Six identical posts tie the cover of a transformer relief valve to its base and guide the valve disc between them. Please design the post. Zero height is its seat on the base.

- Base: aluminium, an 18 mm boss with an M8 thread 15.5 mm deep, 131 mm from the valve's axis.
- Cover: its underside must sit at 160 mm. A turning shield below it has only 0.6 mm of play. An M8 screw comes down through the cover and reaches 14 mm below its underside.
- Disc: its rim, 124 mm in radius, slides past between 3 and 70 mm height. It may shift sideways by less than the 1 mm that its gasket lip overlaps.

At worst the springs push the cover up with 4.1 kN and the oil with 7.0 kN, shared by six: 1.85 kN each. Outdoors, -40 to 80 °C, wetted by oil when the valve opens. We build 3,000 valves a year, so 18,000 posts.

This is a tie rod that is also a guide rail, so it is turned from 12.7 mm bar in stainless steel 303, which cuts freely and needs no coating that the disc could rub off. At that diameter its side stands 0.65 mm from the disc's rim, inside the 1 mm of lip overlap.

The shank is 160 mm long between two square faces, so the length alone sets the cover's height and nothing needs adjusting.

The M8 foot has 10.5 mm of full thread in the aluminium. A relief 6.2 mm in diameter lets the shoulder seat flat. It is the weakest section: 1,850 N / 30.2 mm² = 61 MPa before preload, which is low for this steel.

The top is tapped M8, 18 mm deep, so the cover screw clamps before it runs out of thread. Two flats, 11 mm apart, take a spanner. They lie between 116 and 132 mm, above the disc's travel, and wholly below the tapped hole, whose wall they would thin.

CAD program (FreeCAD, mm):

```python
"""Stud."""

import FreeCAD as App
import Part
from FreeCAD import Vector

STUD_Z = 62
STUD_D = 12.7
STUD_THREAD = 14
STUD_TAP = 18
STUD_FLATS = 11
COVER_Z = 226
COVER_T = 4
COVER_UNDER = COVER_Z - COVER_T
STUD_L = COVER_UNDER - STUD_Z


def turned(*profile):
    points = [Vector(x, 0, z) for x, z in profile]
    face = Part.Face(Part.makePolygon(points + points[:1]))
    return face.revolve(Vector(0, 0, 0), Vector(0, 0, 1), 360)


def slot(y, z):
    x = -r
    a, b = Vector(x, y - 5, z - 5), Vector(x, y - 5, z + 5)
    c, d = Vector(x, y + 5, z + 5), Vector(x, y + 5, z - 5)
    wire = Part.Wire([
        Part.LineSegment(a, b).toShape(),
        Part.Arc(b, Vector(x, y, z + 10), c).toShape(),
        Part.LineSegment(c, d).toShape(),
        Part.Arc(d, Vector(x, y, z - 10), a).toShape(),
    ])
    return Part.Face(wire).extrude(Vector(2 * r, 0, 0))


r = STUD_D / 2
stud = turned((0, -STUD_THREAD), (3, -STUD_THREAD), (4, 1 - STUD_THREAD), (4, -2.5), (3.1, -2.5), (3.1, 0), (r, 0), (r, STUD_L - 0.4), (r - 0.4, STUD_L), (0, STUD_L))  # M8
stud = stud.cut(Part.makeCylinder(4, STUD_TAP, Vector(0, 0, STUD_L - STUD_TAP)))  # M8
stud = stud.cut(Part.makeCylinder(3.4, STUD_TAP + 3, Vector(0, 0, STUD_L - STUD_TAP - 3)))
for y in (-(STUD_FLATS + 10) / 2, (STUD_FLATS + 10) / 2):  # spanner flats
    stud = stud.cut(slot(y, STUD_L - 2 * STUD_TAP))

result = stud.removeSplitter()
Part.show(result)
```
